A load wheel at the end of each stacker leg needs its axle. It stands still while the wheel turns on it.

From the leg's outer face inward: a bar from 0 to 25.4 mm, the wheel's space to 114.6, and a second bar to 127.3. Both bars are reamed to 20 mm in line. The wheel is 85 mm wide and central in its space. It has a 6204 bearing, 20 mm bore and 14 wide, flush with each end. The outer bar also has a vertical 5 mm hole that crosses the axle's bore 12.7 mm in.

A fork wall slides past 4 mm outside the leg, so nothing may work its way out. Take the wheel's full rating, 7.85 kN. Wheels get changed in service. 800 a year.

Each bearing puts 3.9 kN on the axle. The outer bar bears 3.7 kN of the total, and the nearer bearing sits about 22 mm from that bar's middle. The bending peaks under this bearing at 80 N m, which on 20 mm is 103 MPa. C45 carries that without hardening, as the bearings' inner rings don't turn on it.

It is turned from bar to 19.99 mm, so that it slides through both bars and bearings by hand. At 127.3 mm it ends flush with both outside faces, and the fork passes freely. A 5 mm cross hole, 12.7 mm from one end, lines up with the bar's hole. A spring pin through both stops the axle from turning or creeping out. The hole lies at the middle of the support, where there is almost no bending. Chamfers of 1 mm lead it in.

The part in FreeCAD (millimetres):

```python
"""Load axle."""

import FreeCAD as App
import Part
from FreeCAD import Vector

T13 = 12.7
T25 = 25.4
FORK_X = 250
LEG_GAP = 89.2
LEG_OUTER, LEG_INNER = FORK_X + LEG_GAP / 2 + T25, FORK_X - LEG_GAP / 2 - T13
BORE = 20
PIN_D = 5  # spring pins, ISO 8752
RIGHT = Vector(1, 0, 0)

axle = Part.makeCylinder(BORE / 2 - 0.005, LEG_OUTER - LEG_INNER)
axle = axle.makeChamfer(1, [e for e in axle.Edges if isinstance(e.Curve, Part.Circle)])
axle = axle.cut(Part.makeCylinder(PIN_D / 2, BORE, Vector(-BORE / 2, 0, T25 / 2), RIGHT))

result = axle
Part.show(result)
```
